This panel fills the lowest field of a cabinet door on a warehouse truck. Heights are from the top of the door's bottom rail.

- Upright posts stand at both sides, 480 mm apart and 38.1 deep.
- Each post has M4 threads in its inner side, 19 mm behind the door's front face, at heights 23 and 263.
- Another panel begins at height 286.
- The front should be flush with the posts, with an even, narrow gap above and below and no screw heads in sight.
- Fitters reach the back when the door is open.
- The door is knocked and leaned on, indoors.
- 60 a year.

To keep the front clean, the screws have to go sideways into the posts. So the panel is a shallow channel: a flat front with a flange bent back at each side, and M4 screws driven from behind through 4.5 mm holes.

It is laser-cut from 1.9 mm mild steel and bent to R2. The flanges are 34 deep, which leaves 15 mm behind the screws' axes yet stays inside the posts' 38.1 mm. They keep the sides straight, but across the 479 mm between them the sheet works alone. A 200 N push in the middle bends it in by 3 to 14 mm, depending on how firmly the flanges hold its ends, and a push at the free top or bottom edge bends it more. In the middle the stress is up to 140 MPa on average across the front, and about 160 MPa under the hand. Mild steel yields at 235 MPa, so there the sheet springs back.

The front is 479 wide and 284 high. That leaves 1 mm to the rail below and 1 mm to the panel above. As drawn, the top and bottom edges stay flat, which saves two bends and four corners to close. But they are too weak to be leaned on: only about half the front's width carries a push at an edge, so the stress there can reach 280 MPa and leave the edge bent. Both edges must be folded back by 20 mm, between the side flanges. The same push then bends an edge by about 1 mm, at some 110 MPa.

At 480 mm over its flanges, the panel would have no play between the posts, and paint alone would keep it out. So it is 479 mm wide, which gives 1 mm of play. Paint on the flanges and posts takes about 0.3 mm of that play. Slotted shims that fill the rest, about 0.35 mm a side, then go between flange and post at each screw, or the screws would bow the front.

The model, in build123d:

```python
"""Lower panel. z is the height above the floor, and the top of the door's bottom rail is at 1164.05; y runs back from the door's front face."""

from build123d import *

T_SKIN = 1.9
R_SKIN = 2
CLEARANCE = {3: 3.4, 4: 4.5, 5: 5.5, 6: 6.6, 8: 9, 10: 11, 12: 13.5, 16: 17.5}
DOOR_X, DOOR_Z, DOOR_POST, DOOR_RAIL = 240, (1145, 1885), (50.8, 38.1), 19.05
RAIL_Z = (DOOR_Z[0], 1690, DOOR_Z[1] - DOOR_RAIL)
STRIP_Z, SEAM = (1450, 1565), 1  # the operator panel
PANELS = {"lower": (RAIL_Z[0] + DOOR_RAIL + SEAM, STRIP_Z[0] - SEAM), "operator": STRIP_Z, "middle": (STRIP_Z[1] + SEAM, RAIL_Z[1] - SEAM), "top": (RAIL_Z[1] + DOOR_RAIL + SEAM, RAIL_Z[2] - SEAM)}
PANEL_FLANGE, PANEL_EDGE = 34, 22
PANEL_X = DOOR_X - 0.5  # half the width over the flanges; the play is for paint and shims
BUTTON_HOLE = 22.5


def rod(d, start, end, at=((0, 0),), plane=Plane.XY, mode=Mode.ADD):
    """Round bars or bores square to a plane, from start to end along its normal, in the open part."""
    with Locations(*[plane.location * Pos(u, v, (start + end) / 2) for u, v in at]):
        Cylinder(d / 2, abs(end - start), mode=mode)


def bore(d, start, end, at=((0, 0),), plane=Plane.XY):
    rod(d, start, end, at, plane, Mode.SUBTRACT)


def bent(points, t, radius):
    """The section of a bent sheet: the points run along one face, and the sheet lies to their left."""
    near = [Vector(p) for p in points]
    ways = [(b - a).normalized() for a, b in zip(near, near[1:])]
    lefts = [Vector(-w.Y, w.X) for w in ways]
    shifts = [lefts[0], *[(a + b) / (1 + a.dot(b)) for a, b in zip(lefts, lefts[1:])], lefts[-1]]
    far = [p + s * t for p, s in zip(near, shifts)]
    with BuildSketch() as section:
        Polygon(*[(p.X, p.Y) for p in near + far[::-1]], align=None)
        for k in range(1, len(near) - 1):
            outer, inner = (near[k], far[k]) if ways[k - 1].cross(ways[k]).Z > 0 else (far[k], near[k])
            fillet(section.vertices().sort_by_distance(outer)[0], radius + t)
            fillet(section.vertices().sort_by_distance(inner)[0], radius)
    return section.sketch


def panel_screws(name):
    z0, z1 = PANELS[name]
    return [z0 + PANEL_EDGE, z1 - PANEL_EDGE]


name = "lower"
buttons = ()

z0, z1 = PANELS[name]
with BuildPart() as panel:
    with BuildSketch(Plane.XY.offset(z0)):
        add(bent([(-PANEL_X, PANEL_FLANGE), (-PANEL_X, 0), (PANEL_X, 0), (PANEL_X, PANEL_FLANGE)], T_SKIN, R_SKIN))
    extrude(amount=z1 - z0)
    bore(CLEARANCE[4], -DOOR_X, DOOR_X, [(DOOR_POST[1] / 2, z) for z in panel_screws(name)], Plane.YZ)
    if buttons:
        bore(BUTTON_HOLE, 0, -T_SKIN, buttons, Plane.XZ)

result = panel.part
```
